- Behind a robot's sprung plastic front wall: back up two live charging strips, hold two floor sensors, and stop the wall at the end of its 20 mm travel.
- Datum: the wall's back face, on the centre line, midway between the strips.
- Strip screws: M3 in brass sleeves, 5 across and 7 long, through the 3 mm wall; 11 either side, 16 above and below. Plus and minus leads end here, up to 48 V.
- Stop: the edge of a 3 mm steel plate, 47 behind at rest, 7 to 10 above the datum, leaning 6°.
- Sensors: 12 across, 16 long; windows 58 either side, 26 below, 9 behind; looking 32° down and 30° outward, through a notch in the wall's lower edge that is 168 wide at its top, 26 below.
- Room: 28 above; 40 below, where litter passes.
- End load: 400 N.
- 100 a year.

The block must insulate, and its two sensor sockets point in skewed directions. PA12 printed from powder does both without a tool.

A plate of 136 × 46 × 4 mm lies against the wall. With the wall's 3 mm it makes the sleeves' 7 mm, so the screws clamp brass on brass and the plastic can't loosen them by creeping. A fence, 8 mm deep, runs between the upper and lower screws and keeps a terminal that turns on its screw off the other pole. A lead that comes right off can still reach over the fence, so each screw needs a lock washer under its head.

Two ribs, 8 mm thick, reach back to 20 mm short of the steel edge and are cut parallel to it. At 400 N each meets the edge on 8 × 3 = 24 mm², which is 8 MPa. Their ends are 12.6 mm tall, so they can't miss the 3 mm plate.

The sockets are tubes with 2.9 mm walls and a 12.2 mm bore, which leaves 0.1 mm a side for adhesive. Stout webs join them to the plate.

The part in FreeCAD (millimetres):

```python
"""Contact block. Its ribs stop the bumper (the plastic wall) on the nose (the steel plate), and its ends hold the floor sensors.

The origin lies on the floor under the middle of the robot's axle, with -x ahead and z up; the brief's datum is at (-437.3, 0, 131.9).
"""

import math
import FreeCAD as App
import Part
from FreeCAD import Vector

SIDES = (-1, 1)  # left, right
BOND = 0.1  # room a side for adhesive
NOSE_X = -414
NOSE_NOTCH = (24, 74)
BRUSH_X = -336
BRUSH_Z = 90
BRUSH_TILT = 6
NOSE_H = 54  # underside of the chassis' nose
BUMPER_X = -441
BUMPER_Z = 90
BUMPER_WALL = 3
BUMPER_DRAFT = 1
BUMPER_TRAVEL = 20
NOTCH_Z = 106
CONTACT_ZS = (116, 148)
CONTACT_PITCH = 22
BLOCK_T, BLOCK_Y, BLOCK_Z, BLOCK_RIB = 4, 68, (110, 156), (18, 26)  # behind the contacts
CONTACT_SLEEVE = (3.2, 5, BUMPER_WALL + BLOCK_T)
FLOOR_SENSOR, FLOOR_SENSOR_AT, FLOOR_SENSOR_A = (12, 16), (-428, 58, NOTCH_Z), (32, 30)  # they look down and outward through the notch
PRINT_WALL = 3


def polar(r, angle):
    return r * math.cos(math.radians(angle)), r * math.sin(math.radians(angle))


def lean(z):
    """How far the bumper's drafted wall stands back at this height."""
    return (z - BUMPER_Z) * math.tan(math.radians(BUMPER_DRAFT))


def floor_sensor(side):
    """The middle of its window, and the way it looks."""
    (x, y, z), (down, out) = FLOOR_SENSOR_AT, FLOOR_SENSOR_A
    level, drop = polar(1, down)
    ahead, aside = polar(level, out)
    return Vector(x, side * y, z), Vector(-ahead, side * aside, -drop)


def nose_z(x, above=0):
    """Height of the nose's underside, or of a plane so far above it."""
    tilt = math.radians(BRUSH_TILT)
    return BRUSH_Z + (NOSE_H + above) / math.cos(tilt) + (x - BRUSH_X) * math.tan(tilt)


def rib(points, y, thickness):
    """An upright plate with these (x, z) corners, centred on y."""
    corners = [Vector(px, y - thickness / 2, pz) for px, pz in points]
    face = Part.Face(Part.makePolygon(corners + corners[:1]))
    return face.extrude(Vector(0, thickness, 0))


middle = sum(CONTACT_ZS) / 2
NOSE_TIP = App.Placement(Vector(NOSE_X, 0, nose_z(NOSE_X)), App.Rotation(Vector(0, 1, 0), -BRUSH_TILT))
# x points back from the bumper's wall, z up along it
BEHIND_CONTACTS = App.Placement(
    Vector(BUMPER_X + lean(middle), 0, middle), App.Rotation(Vector(0, 1, 0), BUMPER_DRAFT)
) * App.Placement(Vector(BUMPER_WALL, 0, 0), App.Rotation())

back, stop = BUMPER_X + BUMPER_WALL + BLOCK_T, NOSE_X + NOSE_NOTCH[0]
(d, length), (x, y, z) = FLOOR_SENSOR, FLOOR_SENSOR_AT

plate = Part.makeBox(BLOCK_T, 2 * BLOCK_Y, BLOCK_Z[1] - BLOCK_Z[0], Vector(0, -BLOCK_Y, BLOCK_Z[0] - middle))
plate = plate.makeFillet(4, [e for e in plate.Edges if abs(e.Length - BLOCK_T) < 1e-6])
sleeves = [
    Part.makeCylinder(CONTACT_SLEEVE[1] / 2 + 0.1, BLOCK_T + 2, Vector(-1, s * CONTACT_PITCH / 2, cz - middle), Vector(1, 0, 0))
    for s in SIDES
    for cz in CONTACT_ZS
]
plate = plate.cut(sleeves)
# a fence between plus and minus
fence = Part.makeBox(8, 2 * BLOCK_RIB[1], PRINT_WALL, Vector(BLOCK_T, -BLOCK_RIB[1], -PRINT_WALL / 2))
block = plate.fuse(fence).transformed(BEHIND_CONTACTS.toMatrix())

solids, holes = [], []
for s in SIDES:
    solids.append(rib(
        [(back, BLOCK_Z[0] + 1), (stop - BUMPER_TRAVEL + 2, nose_z(stop) - 4), (stop - BUMPER_TRAVEL + 2, nose_z(stop) + 6), (back, BLOCK_Z[1] - 1)],
        s * sum(BLOCK_RIB) / 2,
        BLOCK_RIB[1] - BLOCK_RIB[0],
    ))
    solids.append(rib(
        [(back, BLOCK_Z[0] + 1), (x + 2, z + 4), (x + 8, z + 12), (back, BLOCK_Z[0] + 22)],
        s * (y - 2),
        4 * PRINT_WALL,
    ))
    window, look = floor_sensor(s)
    solids.append(Part.makeCylinder(d / 2 + PRINT_WALL, length - 2, window, look * -1))
    holes.append(Part.makeCylinder(d / 2 + BOND, 2 * length, window + look * length, look * -1))
block = block.fuse(solids).cut(holes)

# the ribs end on the notch's edge when the bumper is pressed in
notch = Part.makeBox(20, 80, 80, Vector(NOSE_NOTCH[0], -40, -40))
pressed = App.Placement(Vector(-BUMPER_TRAVEL, 0, 0), App.Rotation()) * NOSE_TIP
block = block.cut(notch.transformed(pressed.toMatrix()))

result = block.removeSplitter()
Part.show(result)
```
